Design the piece that joins a folding light mast to its shoulder shaft.

- The shaft is 17 mm thick and turns with the piece. A 6 mm spring pin, 40 mm long, goes across the shaft at mid-width and locks the two.
- The mast is 45 × 90 mm slotted profile. Its end face lies 40 mm from the shaft's axis. It has two M12 threads on its centre line, 45 mm apart along the 90 mm side.
- Side plates stand 92 mm apart, with a shim of nominally 1 mm on each side, picked from 0.8 to 1.2 mm to take up the piece's width.
- Away from the mast, nothing may reach further than 50 mm from the axis.
- The drive slips at 42 N m, which is the most the joint sees, in either direction.
- Twelve are needed a year. The shaft can go in last.

I mill it from 90 × 45 mm bar of 6061. The bar already has the mast's section and, if it measures 89.6 to 90.4 mm across, fits between picked shims, so only the ends and holes are cut.

The block reaches 40 mm forward to the mast and 18 mm behind the axis. Its rear corners swing at 29 mm.

Two M12 screws go in from the back through 20 mm counterbores and clamp a 12 mm web against the mast. The counterbores cross the 17.05 mm shaft bore, so the screws go in before the shaft. The shaft still bears on 25 mm in the middle and 12.5 mm at each end.

The pin's hole runs through the solid middle. The pin sits 11.5 mm deep in the block on each side of the shaft. At 42 N m it presses there with about 42,000 / 28.5 = 1,470 N on 11.5 × 6 mm, or 21 MPa.

The part in FreeCAD (millimetres):

```python
"""Knuckle. The shaft runs along x through the origin; the mast lies toward +z, and the back is at -z."""

import FreeCAD as App
import Part
from FreeCAD import Vector

SIDES = (-1, 1)  # left, right
UP = Vector(0, 0, 1)
REAR = Vector(0, 1, 0)
RIGHT = Vector(1, 0, 0)
CLEAR = {3: 3.4, 4: 4.5, 5: 5.5, 6: 6.6, 8: 9, 12: 13.5}  # clearance holes
LEAD_IN = 0.5  # chamfer at the ends of the shaft bore
BEAM_W = 90
BEAM_H = 45
SLOT_X = BEAM_H / 2
KNUCKLE_FRONT = 40
KNUCKLE_BACK = 18
KNUCKLE_WEB = 12
KNUCKLE_BORE = 17.05
KNUCKLE_CBORE = 20
SPRING_PIN_D = 6  # nominal diameter: that of the drilled hole

depth = KNUCKLE_BACK + KNUCKLE_FRONT

knuckle = Part.makeBox(BEAM_W, BEAM_H, depth, Vector(-BEAM_W / 2, -BEAM_H / 2, -KNUCKLE_BACK))
knuckle = knuckle.cut(Part.makeCylinder(KNUCKLE_BORE / 2, BEAM_W, Vector(-BEAM_W / 2, 0, 0), RIGHT))
knuckle = knuckle.makeChamfer(LEAD_IN, [e for e in knuckle.Edges if isinstance(e.Curve, Part.Circle)])

for s in SIDES:
    foot = Vector(s * SLOT_X, 0, -KNUCKLE_BACK)
    knuckle = knuckle.cut(Part.makeCylinder(KNUCKLE_CBORE / 2, depth - KNUCKLE_WEB, foot, UP))
    knuckle = knuckle.cut(Part.makeCylinder(CLEAR[12] / 2, depth, foot, UP))

knuckle = knuckle.cut(Part.makeCylinder(SPRING_PIN_D / 2, BEAM_H, Vector(0, -BEAM_H / 2, 0), REAR))

result = knuckle
Part.show(result)
```
